- Front of a small robot's chest. It carries the neck motor, the main circuit board and the power switch.
- Datum: the chest floor's top, on the centre line; y runs backward.
- Side plates: their front flanges lie at y = −24, with M2 threads at x = ±24.5, 9 and 32 mm up. From y = −2.5 backward the plates rise past the deck, at x = ±18.5 to ±20.5.
- Board: 4 mm in front, on M2 studs at x = ±16.5, 31 up; x = ±21, 8 down; and x = ±7, 34 down. Its cables pass a 30 × 6 mm slot 20 mm up.
- Neck motor: output up at x = 0, y = −12; ears seated 38.5 mm up, with M2 holes at x = −8.5 and 19.5. Its case is 23 × 12 mm, x = −6 to 17.
- Switch: snaps into a 13.5 × 8.5 mm opening 56 mm down, in a panel 0.8 to 2 mm thick.
- A forward fall lands on the board's cover, which stands on the upper and lower pairs of studs.
- Two a year.

Board and switch face forward and the neck motor faces up, so one sheet with a single fold serves all three. It is laser-cut 5052. The four top holes in the face lie too near the fold to be cut with the rest: those for the screws end 1.3 mm from the bend and those for the studs 2.5 mm, so folding would pull them out of shape. These four are left out of the flat blank and drilled from the front after folding, set out from the lower stud holes so that the board fits over all its studs. The two for studs are then tapped.

Two millimetres suits both sides of the job. It gives the tapped M2 holes for studs and motor five turns, and it is the thickest panel that the switch still snaps into.

The face is 55 mm wide over the side plates. Below them it narrows to a 21 mm tongue that reaches down to the switch. The top folds back into a deck, with a 23.6 × 12.6 mm opening that leaves 0.3 mm round the motor's case. The deck ends 9 mm behind the neck axis, 0.5 mm short of the rising side plates.

A 32 × 20 mm window lies behind the board's slot, so cables pass straight through. A second, 30 × 16 mm, saves weight. Both leave metal round the studs, which lead a forward fall into the face.

CAD program (CadQuery, mm):

```python
"""Chest front. Lies behind the controller board; its deck carries the neck servo, and its tongue the switch."""

import math
import cadquery as cq

THICK = 2
M2 = 2
CLEAR = {M2: 2.4}
# micro footprint, ear holes 28 apart
SERVO_LENGTH, SERVO_WIDTH, SERVO_AXIS, SERVO_HOLE = 23, 12, 6, 2.5
SERVO_NEAR = SERVO_AXIS + SERVO_HOLE
SERVO_FAR = SERVO_LENGTH - SERVO_AXIS + SERVO_HOLE
PLAY = 0.3  # round a servo's case in its window
CHEST_HALF = 27.5
CHEST_FRONT = -24
CHEST_FACE = CHEST_FRONT - THICK
DECK, NECK_Y = 38.5, -12
BOARD_SCREWS = [(x, z) for x in (-24.5, 24.5) for z in (9, 32)]
CONTROLLER_POSTS = [(-16.5, 31), (16.5, 31), (-7, -34), (7, -34)]  # the cover stands on the posts
CONTROLLER_SCREWS = [(-21, -8), (21, -8)]
SWITCH_Z = -56
SWITCH_CUT_L = 13.5  # cut-out length
SWITCH_CUT_W = 8.5  # cut-out width


def both_sides(corners):
    """The corners of one half of an outline, followed by their mirror images in u."""
    return [*corners, *[(-u, v) for u, v in reversed(corners)]]


def window(length, height, z):
    """A cutter for a window in the front wall, its corners rounded by 4."""
    return (
        cq.Workplane("XZ", origin=(0, CHEST_FACE, z))
        .rect(length, height)
        .extrude(-THICK)
        .edges("|Y")
        .fillet(4)
    )


t, face, tongue = THICK, CHEST_FACE, 10.5

front = (
    cq.Workplane("XZ", origin=(0, face, 0))
    .polyline(both_sides([(CHEST_HALF, DECK - 2 * t), (CHEST_HALF, -20), (tongue, -32), (tongue, SWITCH_Z - 7.5)]))
    .close()
    .extrude(-t)
    .edges("|Y").edges(">>Z[1] or >>Z[2]").fillet(3)
    .edges("|Y").edges("<Z").fillet(2)
    .cut(window(32, 20, 17))
    .cut(window(30, 16, -13))
    .pushPoints([(0, SWITCH_Z)]).rect(SWITCH_CUT_L, SWITCH_CUT_W).cutBlind(-t)
    # the upper two are left out of the flat blank, and drilled after folding
    .pushPoints(BOARD_SCREWS).circle(CLEAR[M2] / 2).cutBlind(-t)
    # so are the upper two posts' holes
    .pushPoints(CONTROLLER_POSTS + CONTROLLER_SCREWS).circle(M2 / 2).cutBlind(-t)
)

# the bend between the front wall and the deck, t inside and 2 * t outside
bend_y, bend_z = face + 2 * t, DECK - 2 * t
diagonal = math.sqrt(0.5)
fold = (
    cq.Workplane("YZ")
    .moveTo(face, bend_z)
    .threePointArc((bend_y - 2 * t * diagonal, bend_z + 2 * t * diagonal), (bend_y, DECK))
    .lineTo(bend_y, DECK - t)
    .threePointArc((bend_y - t * diagonal, bend_z + t * diagonal), (face + t, bend_z))
    .close()
    .extrude(CHEST_HALF, both=True)
)

deck = (
    cq.Workplane("XY", origin=(0, 0, DECK))
    .polyline(both_sides([(CHEST_HALF, face + 2 * t), (CHEST_HALF, NECK_Y + 3), (CHEST_HALF - 6, NECK_Y + 9)]))
    .close()
    .extrude(-t)
    .edges("|Z").edges("not <Y").fillet(2)
    .pushPoints([(SERVO_LENGTH / 2 - SERVO_AXIS, NECK_Y)])
    .rect(SERVO_LENGTH + 2 * PLAY, SERVO_WIDTH + 2 * PLAY)
    .cutBlind(-t)
    .pushPoints([(-SERVO_NEAR, NECK_Y), (SERVO_FAR, NECK_Y)]).circle(M2 / 2).cutBlind(-t)
)

result = front.union(fold).union(deck)
```
